A driver's seat has to stand over a battery that slides out sideways beneath it, and two supports, one under each edge of the seat, carry it: 240 a year. Take the front floor bolt as zero and the floor as height zero. The rear floor bolt is at 648 mm, both M8. The battery fills 84 to 578 mm, up to 220 mm high, and its plug reaches 282 mm. A plastic hood, 5 mm thick, has its underside at 335 mm, and the seat's M8 × 20 bolts come down through the seat's 5 mm base and the hood at 222 and 462 mm. The driver presses with 1000 N, which may all come on one support as the driver climbs in.

The battery needs a clear tunnel, so the support becomes a bridge: one strip of S235, 60 × 8 mm, laser-cut and bent four times into two feet, two legs and a top.

The legs stand 528 mm apart inside, which clears the battery by 24 mm in front and 10 mm behind. The top touches the hood's underside, so the seat bolts clamp the plastic between steel and seat and don't bend it.

If one strap takes all 1000 N, each bolt presses with 500 N. The front leg then carries 466 N, 162 mm from its bolt: 75 N m on the 555 mm³ left beside the thread gives 136 MPa. In 5 mm strip it would be about 350 MPa, past yield.

The seat bolts go into M8 threads cut straight in the 8 mm strip, because nobody could hold a nut above the battery. The bends have 12 mm inside radius.

The model, in CadQuery:

```python
"""Seat strap, where it stands in the tractor: y runs aft, the front floor bolt is at y = -822 and the floor at z = 460."""

import cadquery as cq


def grid(w, h, about=(0, 0)):
    return [(about[0] + a * w / 2, about[1] + b * h / 2) for b in (-1, 1) for a in (-1, 1)]


CLEAR = {3: 3.4, 4: 4.5, 5: 5.5, 6: 6.6, 8: 9, 10: 11, 12: 13.5, 16: 17.5, 20: 21}
SILL_Z = 460
PILLAR = (80, 40, 2.5, 5)
DOOR_REAR = -122
OPENING = 6
PILLAR_FRONT = DOOR_REAR + OPENING
PILLAR_Y = PILLAR_FRONT + PILLAR[0] / 2
BATTERY_HOOD_WALL = 5
BATTERY_HOOD = (446, -860, PILLAR_Y - 18, 800, 90, 45)  # half width, front, rear, top, upright and top radii
STRAP_X, STRAP_W, STRAP_T, STRAP_LEGS, STRAP_FEET = 280, 60, 8, (-770, -226), (-822, -174)
SEAT_BOLTS = grid(2 * STRAP_X, 240, (0, -480))


def bends(part, corners, r):
    """Round the edges across the strap that stand at these corners (y, z)."""
    return (
        part.edges("|X")
        .filter(lambda e: any(abs(e.Center().y - y) < 0.01 and abs(e.Center().z - z) < 0.01 for y, z in corners))
        .fillet(r)
    )


def make_seat_strap():
    top, (front, rear) = BATTERY_HOOD[3] - BATTERY_HOOD_WALL - STRAP_T, STRAP_LEGS
    t, r = STRAP_T, 12  # r is the inside radius of the bends
    lower = [(front + t, SILL_Z), (front + t, top), (rear - t, top), (rear - t, SILL_Z)]
    upper = [(front, SILL_Z + t), (front, top + t), (rear, top + t), (rear, SILL_Z + t)]
    start, end = STRAP_FEET[0] - 16, STRAP_FEET[1] + 16

    part = (
        cq.Workplane("YZ")
        .polyline([(start, SILL_Z), *lower, (end, SILL_Z), (end, SILL_Z + t), *upper[::-1], (start, SILL_Z + t)])
        .close()
        .extrude(STRAP_W / 2, both=True)
    )
    part = bends(part, [upper[0], lower[1], lower[2], upper[3]], r)
    part = bends(part, [lower[0], upper[1], upper[2], lower[3]], r + t)

    above = cq.Workplane("XY", origin=(0, 0, BATTERY_HOOD[3]))
    part = part.copyWorkplane(above).pushPoints([(0, y) for y in STRAP_FEET]).hole(CLEAR[8])
    part = part.copyWorkplane(above).pushPoints([(0, y) for x, y in SEAT_BOLTS if x > 0]).hole(8)
    return part


result = make_seat_strap()
```
